Flat-bottomed crane rail lies on the steel top flange of a runway and has to be held down and sideways at points 1.2 m apart, on alternate sides. The rail's foot is 114 mm wide; it is 11 mm thick at its edge and rises evenly to 27 mm at the rail's web, which is 14.5 mm thick. Wheel flanges pass 115 mm above the underside of the foot. A skewing crane can push sideways with about 18 kN at one point. The yearly need is 380.

At 18 kN the foot's edge, 11 mm high, presses on a face 20 mm wide: 18,000 / 220 = 82 MPa, well within S355. A finger cut by laser from 20 mm plate and welded to the flange is therefore enough, with no bolts to work loose.

The profile does all the work. A base 60 mm long stands against the edge of the foot, and a nose reaches 22 mm over it. The nose's underside rises from 11 to 18 mm, following the slope of the foot, so it bears along its whole length.

The top is 42 mm high, 73 mm under the passing wheel flanges. Its outer end slopes down to 20 mm, since little force reaches that far.

The model, in CadQuery:

```python
"""Runway rail clip. A welded finger that lies on the rail's foot."""

import cadquery as cq

RAIL = (140, 70, 114, 14.5, 42, 11, 27)  # 43 kg/m, on the runway and on the girders
CLIP_L = 60


def plate(outline, thickness):
    """A plate about z = 0."""
    return cq.Workplane("XY").polyline(outline).close().extrude(thickness / 2, both=True)


_, _, foot, web, _, toe, heel = RAIL
reach = 22
tip = toe + (heel - toe) * reach / ((foot - web) / 2)

result = plate(
    [
        (foot / 2, 0),
        (foot / 2 + CLIP_L, 0),
        (foot / 2 + CLIP_L, 20),
        (foot / 2 + 20, 42),
        (foot / 2 - reach, 42),
        (foot / 2 - reach, tip),
        (foot / 2, toe),
    ],
    20,
)
```
